An emergency stop station stands on the flat, painted top door of an outdoor cabinet. Rain must not collect or creep in under it.

- The station's base is 68 × 68 mm with 6 mm corner radii.
- Two M4 screws come up through the door into the base, at (−20, −27) and (20, 27) mm from its middle.
- Round each screw, between door and base, lies a steel and rubber sealing washer, 7 mm across and 1 mm thick when tightened. It sets the distance and must keep the screw's full force.
- The part must fill the rest of the gap without standing out past the base.
- It sees sun, rain and a hard slap on the button.
- 25 a year.

The gap is fixed at 1 mm by the two washers, so the gasket only has to fill it and press gently on both faces. Foam 1.5 mm thick is squeezed by a third. That closes the gap over small unevenness in door and base, and leaves the clamping force to the washers.

The outline follows the base: 68 × 68 mm with 6 mm corners, so there is no ledge for water outside it. The sheet is left whole across the middle, which keeps water from collecting under the station.

Two 7.5 mm holes clear the washers by 0.25 mm all round. If foam lay under a washer, the screw would lose its force as the foam settled. The gasket is laser cut from sheet, outline and holes in one pass.

CAD program (CadQuery, mm):

```python
"""Stop gasket. It keeps rain from under the stop station. In each of its holes a bonded seal shuts the door's hole, and takes the screw's force."""

import cadquery as cq

STOP_AT = (208, -100)
STOP_BOX = 68
STOP_FIX = (40, 54)
STOP_GASKET_T = 1.5
BONDED_SEAL = {3: (7.5, 3.6), 4: (7, 4.5)}
SIDES = (-1, 1)


def plate(size, t, holes, radius):
    """A flat rectangle with round holes (x, y, diameter)."""
    part = cq.Workplane("XY").rect(*size).extrude(t).edges("|Z").fillet(radius)
    for x, y, d in holes:
        part = part.cut(cq.Workplane("XY").moveTo(x, y).circle(d / 2).extrude(t))
    return part


STOP_SCREWS = [(STOP_AT[0] + s * STOP_FIX[0] / 2, STOP_AT[1] + s * STOP_FIX[1] / 2) for s in SIDES]

holes = [(x - STOP_AT[0], y - STOP_AT[1], BONDED_SEAL[4][0] + 0.5) for x, y in STOP_SCREWS]

result = plate((STOP_BOX, STOP_BOX), STOP_GASKET_T, holes, radius=6)
```
